Please design the joint between an arc lamp's electrode rod and the flexible lead behind it. It carries 80 A without a break for the lamp's life, in blown air, with its surroundings at up to 230 °C.

Datum is the rod's end, with everything on one axis. The rod is tungsten, 3.5 mm in diameter. A glass sheath on it stops 8.5 mm short of the end. The glass must not be overheated when the joint is made, so leave at least 4 mm of bare rod in front of it for a cooling clamp. From the other side comes a stranded copper lead whose end is compacted to 5 mm in diameter for 4 mm; beyond that its strands spread.

The joint sits in a 20.6 mm bore and must leave room for air to pass. Every lamp has one at each end, so 4,000 a year.

Tungsten rod and copper strands cannot be crimped together reliably, so each gets its own blind seat in a turned copper piece and is silver brazed there. Copper keeps the resistance low and carries heat from the rod to the air.

Both seats are 4 mm deep with a 1 mm web between them, which stops rod and lead at the right depth. The rod's seat is 3.55 mm, an even gap for the braze, and gives 44 mm² of joint, or 1.8 A/mm² at 80 A. The lead's seat is 5.1 mm and takes exactly the compacted length, so the strands stay free to spread.

The piece is 9 mm long and 8 mm across, which leaves 6.3 mm of air all round in the bore. Its nose is 5.2 mm across and flares out over 4.5 mm like a bell. With the rod 4 mm deep in its seat, 4.5 mm stays bare before the glass for the clamp.

The part in FreeCAD (millimetres):

```python
"""Lead socket. The origin is the centre of the nose's face and z points to the lead; the rod's end, the brief's datum, is at z = 4."""

import math

import FreeCAD as App
import Part
from FreeCAD import Vector

rod_d = 3.5
rod_hole = rod_d + 0.05  # braze gap
socket_d = 8
socket_length = 9
socket_nose_d = 5.2
socket_bell = 4.5
socket_seat = 4
socket_hole = 5.1

# the bell leaves the nose parallel to the axis and flares out to the full diameter
flare = (socket_d - socket_nose_d) / 2
bell_r = (flare**2 + socket_bell**2) / (2 * flare)
half_angle = math.asin(socket_bell / bell_r) / 2
bell_mid = Vector(
    socket_nose_d / 2 + bell_r * (1 - math.cos(half_angle)),
    0,
    bell_r * math.sin(half_angle),
)

nose_centre = Vector(0, 0, 0)
nose_edge = Vector(socket_nose_d / 2, 0, 0)
bell_end = Vector(socket_d / 2, 0, socket_bell)
top_edge = Vector(socket_d / 2, 0, socket_length)
top_centre = Vector(0, 0, socket_length)

profile = Part.Wire([
    Part.LineSegment(nose_centre, nose_edge).toShape(),
    Part.Arc(nose_edge, bell_mid, bell_end).toShape(),
    Part.LineSegment(bell_end, top_edge).toShape(),
    Part.LineSegment(top_edge, top_centre).toShape(),
    Part.LineSegment(top_centre, nose_centre).toShape(),
])

socket = Part.Face(profile).revolve(Vector(0, 0, 0), Vector(0, 0, 1), 360)
socket = socket.cut(Part.makeCylinder(rod_hole / 2, socket_seat))
socket = socket.cut(
    Part.makeCylinder(socket_hole / 2, socket_seat, top_centre, Vector(0, 0, -1))
)

result = socket
Part.show(result)
```
